A copper contact arm, 4 mm thick with a 4.1 mm bore, has to rock through about 8 degrees inside a folded steel carrier, and this piece is its pivot. The carrier's two flanks are 1.5 mm thick and stand 6.6 mm apart inside, with the arm in the middle; in one pole of three, two 1 mm links with 4.1 mm bores, centred 2.65 mm either side of the middle, push on the same pivot with up to 500 N in a short circuit. It must never work loose or squeeze the flanks together, and the breaker's yearly 50,000 need 150,000 of them.

A pivot that is riveted in place normally pulls the flanks together and pinches whatever turns between them. This one has a shoulder to prevent that.

- **Shank:** 4 mm in diameter for the 4.1 mm bores, and 8.1 mm long. It crosses the 6.6 mm gap and one flank.
- **Tail:** 3 mm in diameter, through the other flank. The step between the two bears on that flank's inside, so it takes the riveting force.
- **Ends:** a head 5.8 mm across and 0.6 mm high on one side; on the other the tail is spun over to 4.1 mm.

The tail is the weakest section. With 500 N shared by two flanks it sees 250 N / 7.1 mm² = 35 MPa, which suits soft C10C steel. That steel also heads and spins over without cracking. At 150,000 a year cold heading makes shank, shoulder and head without cutting, and zinc plating follows.

The part in OpenSCAD (millimetres):

```openscad
// Arm pin.

$fn = 96;

CARRIER_HALF = 3.3;
SHEET = 1.5;
PIN_D = 4;
TAIL_D = 3;
HEAD_RIM = 0.9;
HEAD_H = 0.6;
UPSET_RIM = 0.55;
UPSET_H = 0.5;

// Half section of the pin: x is the radius, y the height.
module pin_profile() {
    head = CARRIER_HALF + SHEET;
    shoulder = -CARRIER_HALF;
    end = shoulder - SHEET;

    polygon([
        // A pin's end that passes a sheet from the shoulder, and is spun over outside it.
        [0, end - UPSET_H],
        [TAIL_D / 2 + UPSET_RIM, end - UPSET_H],
        [TAIL_D / 2 + UPSET_RIM, end],
        [TAIL_D / 2, end],
        [TAIL_D / 2, shoulder],
        // Shank
        [PIN_D / 2, shoulder],
        [PIN_D / 2, head],
        // Head
        [PIN_D / 2 + HEAD_RIM, head],
        [PIN_D / 2 + HEAD_RIM, head + HEAD_H],
        [0, head + HEAD_H]
    ]);
}

rotate_extrude() pin_profile();
```
